Design the ring that clamps a rubber muscle to its end flange, carries that station on its foot and holds an air valve block.

Datum: the flange's rear face and the bore axis. The flange has a register 98.9 mm across and 2 mm high, then a 90.4 mm spigot. M4 screws come through it at ±37.5 mm both ways, and a 3 mm dowel stands out 6 mm, 53.5 mm below the axis. The muscle is 93 mm outside with a 1.6 mm wall; its end rim is 97 mm across, 4 mm thick, with a 2 mm corded hem inside. Beyond the ring it swells to 127 mm.

The foot's upright ends at the datum face and sends two M5 screws at ±11 mm, 74 mm below the axis. The valve block bolts to a plane 59 mm in front of the axis, with M4 screws 29 and 40 mm below it, 9 mm behind the datum.

If the foot jams with the muscle 6 mm short, 280 N pulls along the axis; nearer full length the pull is greater. The upright is 10 mm thick and stands on two M4 stainless screws in the middle of its thickness, 98 mm below the axis. 30 a year.

Three jobs in one piece save two joints at every station, so I mill ring, tab and pad from one 6061 plate.

The 93 mm bore leaves 1.3 mm round the spigot: the muscle's wall is squeezed by a fifth, and the 2 mm hem cannot pull through. A 99 mm recess, 5.4 mm deep, fits the flange's register and leaves 3.4 mm for the 4 mm rim. The bore's far edge is rounded to 2 mm, because the swelling muscle bends over it.

The tab is 40 mm wide and 10 mm thick. Across the two M5 threads 30 mm of width is left, so a jam with the muscle 6 mm short gives 280 × 74 / (30 × 10² / 6) = 41 MPa, low for this alloy. Nearer full length the muscle pulls harder, but the upright's two M4 screws break first: at 6100 N each, 5 mm from the upright's edge, they hold 2 × 6100 × 5 / 98 = 620 N on the axis. That puts 620 × 74 / 500 = 92 MPa on the tab, still well under the alloy's yield of 240 MPa; in such a jam the foot is the weak link.

In front, the pad is 13 mm deep along the axis, so the M4 threads at 9 mm have metal on both sides. A 3.1 mm hole for the dowel keeps the tab upright; the screws' clearance alone would let it turn.

The part in OpenSCAD (millimetres):

```openscad
// Foot ring.

$fn = 192;
eps = 0.01;

CORE = 3.3;  // M4
PITCH = 0.7;
LEAD_IN = 0.5;
PLATE = 118;
PLATE_T = 10;
RING_SCREWS = [for (x = [-37.5, 37.5], y = [-37.5, 37.5]) [x, y]];
RING_PILOT_D = 99;  // centres the clamp ring
RING_PILOT_H = 2;
DOWEL_AT = [0, -53.5];
DOWEL_HOLE_D = 3.1;
RING_AF = 114;
RING_T = 10;
RING_L = 13;
COLLAR_D = 101;
RING_BORE = 93;  // squeezes the muscle by a fifth, and leaves 74 mm of it free to swell
MOUTH_R = 2;
RIM_ROOM = 3.4;  // between the flange's pilot and the ring's shoulder, which squeeze the muscle's rim by 15%
RING_CORNER_R = 2;
INSIDE_R = 5.5;
TAB_W = 40;
TAB_DROP = 88;
TAB_SCREWS = [for (x = [-11, 11]) [x, -74]];
PAD_TOP = -21;
PAD_BOTTOM = -46;
PAD_SCREW_DEPTH = 9;
BRACKET_X = -19;
BRACKET_SCREWS = [-29, -40];

function arc(c, r, from, to, n = 24) =
    [for (k = [0:n]) let (t = from + (to - from) * k / n) c + r * [cos(t), sin(t)]];

function unit(v) = v / norm(v);

// The arc that rounds corner p, on the way from a to b.
function corner(a, p, b, r) =
    let (u = unit(a - p), v = unit(b - p),
         half = acos(u * v) / 2,
         c = p + unit(u + v) * r / sin(half),
         start = p + u * r / tan(half) - c,
         from = atan2(start.y, start.x),
         turn = sign(u.y * v.x - u.x * v.y) * (180 - 2 * half))
    arc(c, r, from, from + turn);

// A flat outline from [x, y, fillet] corners, counterclockwise.
function outline(corners) =
    let (n = len(corners), p = [for (c = corners) [c.x, c.y]])
    [for (i = [0:n - 1]) each corner(p[(i + n - 1) % n], p[i], p[(i + 1) % n], corners[i].z)];

// A flat-bottomed hole down from the origin.
module hole(d, depth) {
    translate([0, 0, -depth]) cylinder(d = d, h = depth + eps);
}

// A blind thread, drilled three pitches deeper.
module tapped(m, depth) {
    hole(m, depth);
    hole(CORE, depth + 3 * PITCH);
}

module through(d) {
    translate([0, 0, -eps]) cylinder(d = d, h = RING_L + 2 * eps);
}

// Eight sides, with a tab for the foot below and a pad for the port block in front.
module ring_outline() {
    a = RING_AF / 2;
    b = a * tan(22.5);
    r = RING_CORNER_R;
    inside = INSIDE_R;
    tab = TAB_W / 2;
    front = PLATE / 2;
    polygon(outline([
        [a, b, r], [b, a, r], [-b, a, r], [-a, b, r], [-a, -b, r],
        [-tab, tab - a - b, inside], [-tab, -TAB_DROP, r],
        [tab, -TAB_DROP, r], [tab, tab - a - b, inside],
        [a + b + PAD_BOTTOM, PAD_BOTTOM, inside], [front, PAD_BOTTOM, r],
        [front, PAD_TOP, r], [a, PAD_TOP + 4, inside]
    ]));
}

// The round collar and its pad, drawn in by inset.
function collar_outline(inset = 0) =
    let (reach = COLLAR_D / 2 + INSIDE_R,
         low_y = PAD_BOTTOM - INSIDE_R,
         high_y = PAD_TOP + INSIDE_R,
         low = [sqrt(reach * reach - low_y * low_y), low_y],
         high = [sqrt(reach * reach - high_y * high_y), high_y],
         low_a = atan2(low.y, low.x),
         high_a = atan2(high.y, high.x),
         x = PLATE / 2 - RING_CORNER_R,
         r = RING_CORNER_R - inset,
         n = $fn,
         round_part = arc([0, 0], COLLAR_D / 2 - inset, high_a, low_a + 360, n))
    concat(
        [for (i = [1:n - 1]) round_part[i]],
        arc(low, INSIDE_R + inset, low_a + 180, 90),
        arc([x, PAD_BOTTOM + RING_CORNER_R], r, -90, 0),
        arc([x, PAD_TOP - RING_CORNER_R], r, 0, 90),
        arc(high, INSIDE_R + inset, 270, high_a + 180)
    );

// The collar, with a chamfer around its top.
module collar() {
    full = collar_outline();
    top = collar_outline(LEAD_IN);
    n = len(full);
    polyhedron(
        points = concat(
            [for (p = full) [p.x, p.y, 0]],
            [for (p = full) [p.x, p.y, RING_L - LEAD_IN]],
            [for (p = top) [p.x, p.y, RING_L]]
        ),
        faces = concat(
            [[for (i = [0:n - 1]) i]],
            [[for (i = [n - 1:-1:0]) 2 * n + i]],
            [for (k = [0, n], i = [0:n - 1])
                let (j = (i + 1) % n) [k + i, k + n + i, k + n + j, k + j]]
        ),
        convexity = 6
    );
}

// The bore with its rounded mouth, and the pilot below with its lead-ins.
module bore() {
    r = RING_BORE / 2;
    pilot = RING_PILOT_D / 2;
    shoulder = RING_PILOT_H + RIM_ROOM;
    rotate_extrude()
        polygon(concat(
            [
                [0, -eps], [pilot + LEAD_IN, -eps], [pilot + LEAD_IN, 0],
                [pilot, LEAD_IN], [pilot, shoulder],
                [r + LEAD_IN, shoulder], [r, shoulder + LEAD_IN]
            ],
            arc([r + MOUTH_R, RING_L - MOUTH_R], MOUTH_R, 180, 90),
            [[r + MOUTH_R, RING_L + eps], [0, RING_L + eps]]
        ));
}

// Its shoulder holds the muscle's rim while the screws draw the flange's spigot in; it seats on the flange, which sets the rubber's squeeze.
module ring_body() {
    difference() {
        union() {
            linear_extrude(RING_T) ring_outline();
            collar();
        }
        bore();
        for (at = RING_SCREWS) translate(at) through(4);
    }
}

difference() {
    ring_body();
    for (at = TAB_SCREWS) translate(at) through(5);
    translate(DOWEL_AT) through(DOWEL_HOLE_D);
    for (y = BRACKET_SCREWS)
        translate([PLATE / 2, y, -BRACKET_X - PLATE_T])
            rotate([0, 90, 0]) tapped(4, PAD_SCREW_DEPTH);
}
```
